The front half of a toy robot's round helmet, about 72 mm across, meets the back half on a flat seam through the ball's centre, the datum here. Three 2.6 mm screws come from behind at (0, 24), (21, −17) and (−21, −17), across and up, and clamp a 1 mm lamp plate whose front is 13 mm ahead of the seam. The plate fills a mouth slot 28 by 3.6 mm and sends two 3.2 mm fins out at the top, 15.2 mm each side. A curved visor, 45 by 21 mm with a 2 mm flange, goes in from inside, and ears peg into the seam with 2.4 mm pins 7 mm above and below centre. The neck passes a 22.2 by 16.2 mm opening in a collar 1.4 mm thick, whose top is 30.4 mm below centre. A child leans on the head with 110 N; 100,000 a year.

White ABS in a 1.2 mm wall makes a stiff ball. Under the chin it is cut flat, with 1.4 mm of wall, 0.1 mm above the collar. The 110 N therefore seats the helmet on the collar and stays off the neck. The neck's flange hooks under the collar, with 0.2 mm of play in all, and is trapped when the torso closes.

Everything lies along one draw, square to the seam. Three bosses reach back to the lamp plate, so the same screws clamp plate and back half. The window and the mouth are cut straight through. The visor's flange is cemented behind the window's edge, so a push from outside is the only one that loads the cement.

Lips on both sides reach 1.5 mm past the seam and line up the halves. Half-round notches take the ears' pegs, and slots take the fins. A raised face, crest and rivets give relief in the same tool. The gate is on the neck's flange, out of sight.

The model, in FreeCAD:

```python
"""Head front."""

import math
import FreeCAD as App
import Part
from FreeCAD import Vector

WALL = 1.4  # the flat under the chin, the neck and its flange
THIN = 1.2
DRAFT = 1.0
SLIGHT = 0.6  # draft of ribs, bosses and seats
PLAY = 0.1
BIG_PILOT = 2.05
BIG_BOSS = 5.2
HEAD_R = 36.2
HEAD_FLAT = 30.3
FACE_RISE = 0.7
CREST_RISE = 1
FACE = [(0, -24.4, 40), (16, -21.6, 30), (29.5, -13.5, 10), (32, 2, 30), (30.4, 13, 6), (22, 18, 5), (17.5, 15.4, 2)]
CREST = [(4.4, 19.7, 1.5), (9, 22.6, 1.5), (9, 45, 0)]
WINDOW = [(0, -10.4, 120), (22.5, -7.2, 4), (22.5, 9.4, 4), (0, 13, 110)]
MOUTH_HALF, MOUTH_END_Z, MOUTH_Z, MOUTH_W = 12.2, -14.9, -16.3, 3.6
CHIN_Z, CHIN_L, CHIN_W, CHIN_DEPTH = -21.2, 16, 2.2, 0.5
RIVET_X, RIVET_Z, RIVET_R, RIVET_RISE = 14.7, 19.8, 3.6, 0.8
FIN_X, FIN_W, FIN_Z = 15.2, 3.4, 27.4
NECK_W, NECK_D, NECK_FLANGE = 22, 16, 3
HEAD_SCREWS = [(0, 24), (21, -17), (-21, -17)]
LINER_Y = -13
EAR_PEG_D, EAR_PEG_Z = 2.4, 7
X, Y, Z = Vector(1, 0, 0), Vector(0, 1, 0), Vector(0, 0, 1)
FRONT = -1
LEFT = 1
RIGHT = -1


def rise(run, degrees):
    return run * math.tan(math.radians(degrees))


def outline(corners, y, inset=0.0):
    """A polygon with rounded corners, moved in by inset."""
    # corners (x, z, radius) run counter-clockwise as seen from the front
    points = [Vector(c[0], y, c[1]) for c in corners]
    marks = []
    for k, (p, corner) in enumerate(zip(points, corners)):
        a = (p - points[k - 1]).normalize()
        b = (points[(k + 1) % len(points)] - p).normalize()
        bend = math.atan2(-a.cross(b).y, a.dot(b))
        inward = (a + b).cross(Y).normalize()
        hand = math.copysign(1, bend)
        p = p + inward * (inset / math.cos(bend / 2))
        if corner[2]:
            r = max(corner[2] - hand * inset, 0.3)
            run = r * abs(math.tan(bend / 2))
            middle = p + inward * (hand * r * (1 / math.cos(bend / 2) - 1))
            marks.append((p - a * run, middle, p + b * run))
        else:
            marks.append((p,))
    edges = []
    for this, following in zip(marks, marks[1:] + marks[:1]):
        if len(this) > 1:
            edges.append(Part.Arc(*this).toShape())
        edges.append(Part.LineSegment(this[-1], following[0]).toShape())
    return Part.Wire(edges)


def both(half):
    """The corners of a symmetric outline, from those of its right half."""
    return [*half, *((-c[0], *c[1:]) for c in reversed(half) if c[0])]


def rect(a0, a1, b0, b1, r=0.0):
    return [(a0, b0, r), (a1, b0, r), (a1, b1, r), (a0, b1, r)]


def oval(a, b, width, height):
    r = min(width, height) / 2 - 0.02
    return rect(a - width / 2, a + width / 2, b - height / 2, b + height / 2, r)


def along_y(corners, start, end, draft=0.0, inset=0.0):
    """The outline extruded from start to end along y, narrowing by the draft."""
    first = outline(corners, start, inset)
    if not draft:
        return Part.Face(first).extrude(Vector(0, end - start, 0))
    last = outline(corners, end, inset + rise(abs(end - start), draft))
    return Part.makeLoft([first, last], True, True)


def peg(at, way, d, length, draft=0.0):
    """A boss, pin or hole, d across where it starts; it narrows by the draft, or widens if that is negative."""
    if draft:
        return Part.makeCone(d / 2, d / 2 - rise(length, draft), length, at, way)
    return Part.makeCylinder(d / 2, length, at, way).rotated(at, way, -90)


def ball(r, at=Vector(0, 0, 0), pole=-Y):
    return Part.makeSphere(r, at, pole)


def turned(corners, at, way):
    """A solid of revolution from corners (radius, height)."""
    points = [Vector(r, 0, h) for r, h in corners]
    face = Part.Face(Part.makePolygon(points + points[:1]))
    solid = face.revolve(Vector(0, 0, 0), Z, 360)
    solid.Placement = App.Placement(at, App.Rotation(Z, way))
    return solid


def boss(at, way, length, d=BIG_BOSS):
    """A screw boss from its tip back toward the wall that it stands on."""
    return peg(at, way, d, length, -SLIGHT)


def pilot(at, way, depth, d=BIG_PILOT):
    """The cored hole for a tapping screw, with its lead-in."""
    return turned([(0, -0.5), (d / 2 + 0.3, -0.5), (d / 2 + 0.3, 0), (d / 2, 0.4), (d / 2 - rise(depth, SLIGHT), depth), (0, depth)], at, way)


def helmet(side, inset=0.0):
    """Half of the ball, with the flat under its chin, which has the thicker wall."""
    return ball(HEAD_R - inset).common(along_y(rect(-50, 50, inset * WALL / THIN - HEAD_FLAT, 50), 0, side * 50, SLIGHT))


def neck(side, inset=0.0):
    return along_y(rect(inset - NECK_W / 2, NECK_W / 2 - inset, -HEAD_FLAT - 2 * WALL - 2 * PLAY - inset, 1 - HEAD_FLAT + 2 * inset), 0, side * (NECK_D / 2 - inset), SLIGHT)


def mouth(start, end):
    """A slot of even width along an arc."""
    sag = MOUTH_END_Z - MOUTH_Z
    radius = (MOUTH_HALF**2 + sag**2) / (2 * sag)
    centre = Vector(0, start, MOUTH_Z + radius)
    half = MOUTH_W / 2
    right = Vector(MOUTH_HALF, start, MOUTH_END_Z)
    out = (right - centre).normalize()
    low, high = right + out * half, right - out * half
    tip = right + Vector(-out.z, 0, out.x) * half

    def opposite(p):
        return Vector(-p.x, p.y, p.z)

    wire = Part.Wire([
        Part.Arc(opposite(low), Vector(0, start, MOUTH_Z - half), low).toShape(),
        Part.Arc(low, tip, high).toShape(),
        Part.Arc(high, Vector(0, start, MOUTH_Z + half), opposite(high)).toShape(),
        Part.Arc(opposite(high), opposite(tip), opposite(low)).toShape(),
    ])
    return Part.Face(wire).extrude(Vector(0, end - start, 0))


def head_notches(side):
    """Openings on the seam: for the ears' pegs, and in the front for the fins."""
    cuts = [peg(Vector(s * (HEAD_R - 4), 0, z), X * s, EAR_PEG_D + PLAY, 5) for s in (LEFT, RIGHT) for z in (EAR_PEG_Z, -EAR_PEG_Z)]
    return cuts + [along_y(rect(s * FIN_X - FIN_W / 2, s * FIN_X + FIN_W / 2, FIN_Z - 0.2, 40), 1, -24, SLIGHT) for s in (LEFT, RIGHT) if side == FRONT]


def head_half(side):
    flange_z = -HEAD_FLAT - WALL - 2 * PLAY
    crest = helmet(side, -CREST_RISE).common(along_y(both(CREST), 0, side * 40, DRAFT, -0.4))
    flange = along_y(rect(-NECK_W / 2 - NECK_FLANGE, NECK_W / 2 + NECK_FLANGE, flange_z - WALL, flange_z), 0, side * (NECK_D / 2 + NECK_FLANGE), SLIGHT)
    half = helmet(side).multiFuse([crest, neck(side), flange]).removeSplitter()
    return half.cut(helmet(side, THIN)).cut(neck(side, WALL)).removeSplitter()


inside = HEAD_R - THIN
front = head_half(FRONT)
added = [along_y(both(FACE), -5, -40).common(ball(HEAD_R + FACE_RISE)).cut(ball(HEAD_R - 0.5))]
for s in (LEFT, RIGHT):
    way = Vector(s * RIVET_X, -math.sqrt(HEAD_R**2 - RIVET_X**2 - RIVET_Z**2), RIVET_Z).normalize()
    added.append(ball(RIVET_R, way * (HEAD_R + RIVET_RISE - RIVET_R), Z.cross(way).normalize()).cut(ball(HEAD_R - 0.5)))
lip = turned([(inside - 1.1, 1.5), (inside - 0.15, 1.5), (inside - 0.1, 0), (inside + 0.5, 0), (inside - 0.5, -10), (inside - 1.25, -10)], Vector(0, 0, 0), Y)
added += [lip.common(along_y(rect(-40, 40, z0, z1), -12, 3, DRAFT)) for z0, z1 in ((10, 23), (-25, -12))]
cuts = []
for x, z in HEAD_SCREWS:
    reach = math.sqrt(inside**2 - x * x - z * z) + LINER_Y
    added.append(boss(Vector(x, LINER_Y, z), -Y, 25).common(ball(HEAD_R - 0.5)))
    cuts.append(pilot(Vector(x, LINER_Y, z), -Y, reach - 0.5))
cuts += [along_y(both(WINDOW), -20, -40), mouth(-20, -40)]
cuts.append(along_y(oval(0, CHIN_Z, CHIN_L, CHIN_W), -20, -40).cut(ball(HEAD_R + FACE_RISE - CHIN_DEPTH - 0.2)))
cuts += head_notches(FRONT)

front = front.multiFuse(added).removeSplitter()
for tool in cuts:
    front = front.cut(tool)

result = front.removeSplitter()
Part.show(result)
```
